Where a radiator's level inlet pipe meets its upright riser, the radiator's hanging weight tries to open the corner. We need a piece that braces it.

Both pipes are 88.9 mm in diameter and 3.6 mm thick, with axes at 90°, joined by a mitre weld that runs through the inner corner. Take that corner as datum. The inlet pipe's top line runs 77 mm from it to the back of a flange; keep the last 35 mm free for the flange's weld and a spanner on its nuts. The riser's front line runs up 350 mm to the next mitre.

The inlet pipe is pulled away from the riser with 2.2 kN, and the riser's far end is held 350 mm higher. The load is steady, for decades, outdoors. One is needed per radiator, 2,000 a year.

The pull bends the riser with 2.2 kN × 350 mm = 0.77 kNm, shared between its two ends. The share at this corner puts its inner side in tension. A flat plate standing on edge in the plane of the two pipes puts steel where that tension is.

It is laser cut from 8 mm S235, a stock plate that welds readily to both pipes. The foot reaches 35 along the inlet pipe, which leaves 42 to the flange's back. The long edge reaches about 306 up the riser and stops short of the upper mitre.

Over its last 85 mm the plate tapers from 35 wide to 4. It therefore gives up its load gradually, where a square end would leave a hard spot on the pipe wall. The inner corner is cut off by 6 × 6 so that the plate clears the mitre's weld bead and sits down on both pipes.

The part in CadQuery (millimetres):

```python
"""Stiffener. Its inner corner is sniped to clear the mitre's weld."""

import cadquery as cq

pipe_d = 88.9
pipe_r = pipe_d / 2
inlet_drop = 350
plate_t = 8
stiffener_w, stiffener_slope_h, stiffener_tip, stiffener_snipe = 35, 85, 4, 6
stiffener_h = inlet_drop - pipe_r

result = (
    cq.Workplane("XY")
    .polyline([
        (stiffener_snipe, 0),
        (stiffener_w, 0),
        (stiffener_w, stiffener_h - stiffener_slope_h),
        (stiffener_tip, stiffener_h),
        (0, stiffener_h),
        (0, stiffener_snipe),
    ])
    .close()
    .extrude(plate_t / 2, both=True)
)
```
